A 38 kg inspection robot hangs from this 2.5 m tunnel rail. Heights are from the underside, lengths from the front end.

- Load wheels: treads 8 to 26 mm from the centre plane, at height 8; up to 1 kN each.
- Rollers: on the underside, and on edges 50 mm apart.
- Drive wheels: press on faces 6 mm apart, heights 18 to 44, 246 N each.
- The robot reaches height 68, up to 100 mm each side.
- Hangers on top: M6 pairs, 30 mm apart across, at 500 and 2000.
- Charging arm below: M6 pair, 30 mm apart, at 38.
- End stops: M6 cross bolts at 80 and 2420, heights 18.8 and 48.8; 1.7 kN in all.
- Flush in the underside: 6 × 3 mm magnets at 751 and 1595; 10 × 3 mm tags at 1099 and 1555.
- Damp tunnel; people handle the ends. 60 a year.

The wheels and rollers need the same section along the whole length, so I extrude an I-section in 6063-T6, saw it and drill it in a jig.

The lower flange is 50 × 8 mm and the web 6 mm, as the running gear asks. I make the rail 100 mm high. The upper flange then starts at 92 mm, 24 mm above the robot, which leaves room for the hanger nuts.

The second moment of area is about 2.0 × 10⁶ mm⁴. With 373 N in the middle of a 1.5 m span, the rail sags 0.19 mm. A 1 kN wheel stands 11 mm outside the fillet; spread over only 30 mm of flange, it gives 1000 × 11 / 320 = 34 MPa.

The 3 mm fillets end 2 mm short of the treads. Both ends have a 0.5 mm chamfer all round, for hands and for tyres that roll on. Anodising protects the rail in damp air.

CAD program (FreeCAD, mm):

```python
"""Rail. x across, y along, z up from the underside; the front end lies at y = -1000.
RAIL_Z and AXLE_Z are heights in the robot's frame, where the underside stands at 630."""

import math
import FreeCAD as App
import Part
from FreeCAD import Vector

RAIL_Z, RAIL_W = 630, 50  # underside, width
RAIL_H, WEB, FLANGE, RAIL_FILLET = 100, 6, 8, 3  # I-section
RAIL_FROM, RAIL_TO = -1000, 1500  # one length of the run
RAIL_CHAMFER = 0.5  # round each sawn end, for hands and tyres
HANGER_YS, HANGER_BOLT_X = (-500, 1000), 15
STOP_YS = (-920, 1420)
STOP_L = 50
STOP_BOLT = 15
BUFFER_COLLAR = 5
BUFFER_STROKE = 50
BUFFER_CAP = 12
BUFFER_L = BUFFER_COLLAR + BUFFER_STROKE + BUFFER_CAP
CONTACT_Y = 180
BOGIE_Y = 130
TYRE_SET = 0.2  # what a tyre gives under its load
WHEEL_D = 52
AXLE_Z = RAIL_Z + FLANGE + WHEEL_D / 2 - TYRE_SET
STOP_REACH = STOP_L / 2 + BUFFER_L + BOGIE_Y + WHEEL_D / 2
BUFFER_MEETS = (STOP_YS[0] + STOP_REACH, STOP_YS[1] - STOP_REACH)  # where the load wheels meet the buffers
TRAVEL = (BUFFER_MEETS[0] - BUFFER_STROKE, BUFFER_MEETS[1] + BUFFER_STROKE)
DOCK_Y = TRAVEL[0] - CONTACT_Y  # where the contacts then stand
DOCK_BACK = 83
DOCK_BOLT = 23
READER_Y = 77
CLEAR = {3: 3.4, 4: 4.5, 5: 5.5, 6: 6.6, 8: 9, 12: 13.5}
UP = Vector(0, 0, 1)
DOWN = Vector(0, 0, -1)
LEFT = Vector(-1, 0, 0)
AFT = Vector(0, 1, 0)


def blend(before, corner, after, radius):
    """Start, middle and end of the arc that rounds a corner."""
    u, v = (before - corner).normalize(), (after - corner).normalize()
    half = u.getAngle(v) / 2
    run = radius / math.tan(half)
    return corner + u * run, corner + (u + v).normalize() * (radius / math.sin(half) - radius), corner + v * run


def outline(corners, y):
    """A face across the rail at y, within corners (x, z, radius)."""
    points = [Vector(c[0], y, c[1]) for c in corners]
    arcs = [blend(points[k - 1], p, points[(k + 1) % len(points)], c[2])
            for k, (p, c) in enumerate(zip(points, corners))]
    edges = []
    for arc, following in zip(arcs, arcs[1:] + arcs[:1]):
        edges.append(Part.Arc(*arc).toShape())
        edges.append(Part.LineSegment(arc[2], following[0]).toShape())
    return Part.Face(Part.Wire(edges))


def both_sides(half):
    """The corners of the right half, followed by their mirror images."""
    return half + [(-c[0], *c[1:]) for c in reversed(half) if c[0]]


def both_ends(quarter):
    """The corners of an outline that is symmetric about both axes, from one quarter."""
    return both_sides([(c[0], -c[1], *c[2:]) for c in reversed(quarter)] + quarter)


def drilled(at, along, d, depth, through=True):
    """The tool for a hole, from its mouth inward; a blind hole ends in a drill point."""
    at = Vector(*at)
    tool = Part.makeCylinder(d / 2, depth, at, along)
    if not through:
        tool = tool.fuse(Part.makeCone(d / 2, 0, 0.6 * d / 2, at + along * depth, along))
    return tool


RAIL_CORNERS = [(x, y + RAIL_H / 2, r) for x, y, r in both_ends([(WEB / 2, RAIL_H / 2 - FLANGE, RAIL_FILLET), (RAIL_W / 2, RAIL_H / 2 - FLANGE, 1),
        (RAIL_W / 2, RAIL_H / 2, 1)])]
SLOW_RUN, STOP_RUN = 1150, 500
TAG_YS = (BUFFER_MEETS[0] + SLOW_RUN + READER_Y, BUFFER_MEETS[1] - SLOW_RUN + READER_Y)
MAGNET_YS = (BUFFER_MEETS[0] + STOP_RUN - READER_Y, BUFFER_MEETS[1] - STOP_RUN - READER_Y)
TAG_D, MAGNET_D, TAG_T = 10, 6, 3
RAIL_HOLES = ([drilled((x, y, RAIL_H), DOWN, CLEAR[6], FLANGE) for y in HANGER_YS for x in (-HANGER_BOLT_X, HANGER_BOLT_X)]
              + [drilled((x, DOCK_Y - DOCK_BACK + DOCK_BOLT, 0), UP, CLEAR[6], FLANGE) for x in (-HANGER_BOLT_X, HANGER_BOLT_X)]
              + [drilled((WEB / 2, y, AXLE_Z - RAIL_Z + z), LEFT, CLEAR[6], WEB) for y in STOP_YS for z in (-STOP_BOLT, STOP_BOLT)]
              + [drilled((0, y, 0), UP, d + 0.1, TAG_T, False) for d, ys in ((MAGNET_D, MAGNET_YS), (TAG_D, TAG_YS)) for y in ys])

part = outline(RAIL_CORNERS, RAIL_FROM).extrude(AFT * (RAIL_TO - RAIL_FROM))
end_edges = [e for e in part.Edges if any(abs(e.CenterOfMass.y - y) < 0.01 for y in (RAIL_FROM, RAIL_TO))]
part = part.makeChamfer(RAIL_CHAMFER, end_edges)
part = part.cut(RAIL_HOLES)

result = part
Part.show(result)
```
